A vacuum valve's body ends in a flange, to which a removable cover assembly is screwed. Design that flange. The datum is its upper face.

Requirements:
- Welded from inside to a round chamber, 41 mm outside and 38 mm bore, whose end lies 4.0 mm below the datum.
- The cover's plate, 57 mm across, rests on the datum face. Its 37.9 mm spigot enters the bore and carries a 37 x 2 mm O-ring, which must seal here up to a metal stop.
- Four stainless M4 screws on a 50 mm circle reach 5.0 mm below the datum and pull with up to 400 N each.
- High vacuum inside, room air outside, baked to 150 °C.
- The cover comes off for service, so the threads are used again.
- 3,000 a year.

The flange has to weld to the chamber and still give a true sealing face. I turn it from 304L bar, weld it, and only then face it, turn the bore to 38 mm, cut the O-ring recess, drill and tap. The bore has to wait because the weld draws it in, and the spigot has only 0.1 mm of play there.

It is 57 mm across to match the plate and 5 mm thick, so the screws use the full depth. Stainless screws can gall in 304L, so their threads get anti-seize paste that bears 150 °C each time the cover goes on; they lie outside the seal, clear of the vacuum. A socket 41.1 mm across and 1 mm deep in the underside centres it on the chamber.

The recess is 43 mm across and 1.5 mm deep. It squeezes the 2 mm cord by about 24%, allowing for its stretch on the spigot, and the faces then meet metal to metal. The ring is about 41.9 mm outside when stretched, so it has room to spread. Between the recess and the M4 threads 1.2 mm of flat face remains, which keeps the screw holes outside the seal.

CAD program (FreeCAD, mm):

```python
"""Top flange. Its underside is at z = 0; the datum, its upper face, is at z = 5."""

import math

import FreeCAD as App
import Part
from FreeCAD import Vector

EDGE, FIT = 0.3, 0.1  # broken edges; play in the socket
SHELL_D = 41
SHELL_BORE = 38
SOCKET = 1
TOP_D = 57
TOP_T = 5
GLAND = 1.5
GLAND_D = 43
SCREWS = 4
SCREW_CIRCLE = 50
SCREW_D = 4
SCREW_ANGLES = [math.radians(45 + i * 360 / SCREWS) for i in range(SCREWS)]
SCREW_PLACES = [Vector(math.cos(a), math.sin(a), 0) * (SCREW_CIRCLE / 2) for a in SCREW_ANGLES]


def rim(part, d, z):
    """The round edges of diameter d at height z."""
    return [
        e for e in part.Edges
        if isinstance(e.Curve, Part.Circle)
        and abs(e.Curve.Radius - d / 2) < 1e-4
        and abs(e.Curve.Center.z - z) < 1e-4
    ]


def barrel(d, z0, z1):
    """A cylinder on the z axis from z0 to z1."""
    return Part.makeCylinder(d / 2, z1 - z0, Vector(0, 0, z0))


flange = barrel(TOP_D, 0, TOP_T).cut(barrel(SHELL_BORE, 0, TOP_T))
for place in SCREW_PLACES:
    flange = flange.cut(Part.makeCylinder(SCREW_D / 2, TOP_T, place))
flange = flange.cut(barrel(SHELL_D + FIT, 0, SOCKET))
flange = flange.cut(barrel(GLAND_D, TOP_T - GLAND, TOP_T))
flange = flange.makeChamfer(EDGE, rim(flange, TOP_D, 0) + rim(flange, TOP_D, TOP_T) + rim(flange, GLAND_D, TOP_T))

result = flange
Part.show(result)
```
